A single push button starts and stops a window robot. This part is the cap that the finger meets.

Datum: the cover's seat, z = 0, up positive, on the button's axis.

- Guide: a fixed bezel with an 11.4 mm bore, from z -2.5 up to a rounded crest at z 1.7. Its lower face is flat out to 13.2 mm across.
- Fitted from below, through a 14 mm hole in the cover; it must not come out at the top.
- Switch: plunger 3.5 mm across, top at z -3.7, travel 0.3 mm, 3.6 N. Its 6 x 6 mm case ends at z -5.2.
- A foam cushion, 4 mm across and 1.5 mm thick, lies between cap and plunger and should be squeezed to 1.0 mm.
- Wet fingers, 0 to 40 °C.
- 100,000 a year.

With only 0.3 mm of switch travel, the cap must neither rattle nor hold the switch down. The cushion deals with both, so I set the stem's end by it: z -2.7, exactly 1.0 mm above the plunger.

The cap is 11 mm across and runs in the bezel with 0.2 mm all round. Its slightly domed top reaches z 2.4, or 0.7 mm above the bezel's crest, so a finger finds it.

A flange 13.4 mm across and 1.2 mm thick lies under the bezel. It catches about 0.9 mm all round, which keeps the cap in, and still passes the 14 mm hole.

I hollow the cap from below, leaving a wall of about 1.2 mm round the central stem. A solid cap would sink at the top, where it shows. A solid stem could leave a sink mark there too: it would be 2.6 mm thick at its root, under a top of 1.7 mm, which hides about 1.0 mm at most. So the stem has a hole from its lower end up to z 0.7, 1.2 mm across at the mouth and 1.1 mm at the top for draft, which leaves it a wall of 0.6 to 0.75 mm. ABS, injection moulded and parted under the flange, leaves the visible face free of gate and parting line.

CAD program (FreeCAD, mm):

```python
"""Button. Its flange lies under the bezel, and its stem stands on the cushion over the switch."""

import math

import FreeCAD as App
import Part
from FreeCAD import Vector

Z_SEAT = 61.0
BUTTON_D = 11.0
SLEEVE_L = 2.5
CUSHION_GAP = 1.0
BOARD_T = 1.6
Z_KEY = 50.7
SWITCH_H = 5.0
BUTTON_FOOT = Z_KEY + BOARD_T + SWITCH_H - Z_SEAT

r, foot, stem = BUTTON_D / 2, BUTTON_FOOT, BUTTON_FOOT + CUSHION_GAP
points = [(r - 0.6, 2), (r - 0.1, 1.5), (r, -SLEEVE_L), (r + 1.2, -SLEEVE_L), (r + 1.2, foot), (r - 1.2, foot), (r - 1.3, 0.7), (1.3, 0.7), (1.2, stem), (0.6, stem), (0.55, 0.7), (0, 0.7), (0, 2.4)]  # the stem is cored, so that it leaves no sink mark on the top
points = [Vector(x, 0, z) for x, z in points]
outline = Part.makePolygon(points)

# the domed top is level at the axis
top, rim = points[-1], points[0]
drop = top.z - rim.z
dome_r = (rim.x**2 + drop**2) / (2 * drop)
half = math.asin(rim.x / dome_r) / 2
middle = Vector(dome_r * math.sin(half), 0, top.z - dome_r * (1 - math.cos(half)))
dome = Part.Arc(top, middle, rim).toShape()

profile = Part.Face(Part.Wire(outline.Edges + [dome]))
result = profile.revolve(Vector(0, 0, 0), Vector(0, 0, 1), 360)
Part.show(result)
```
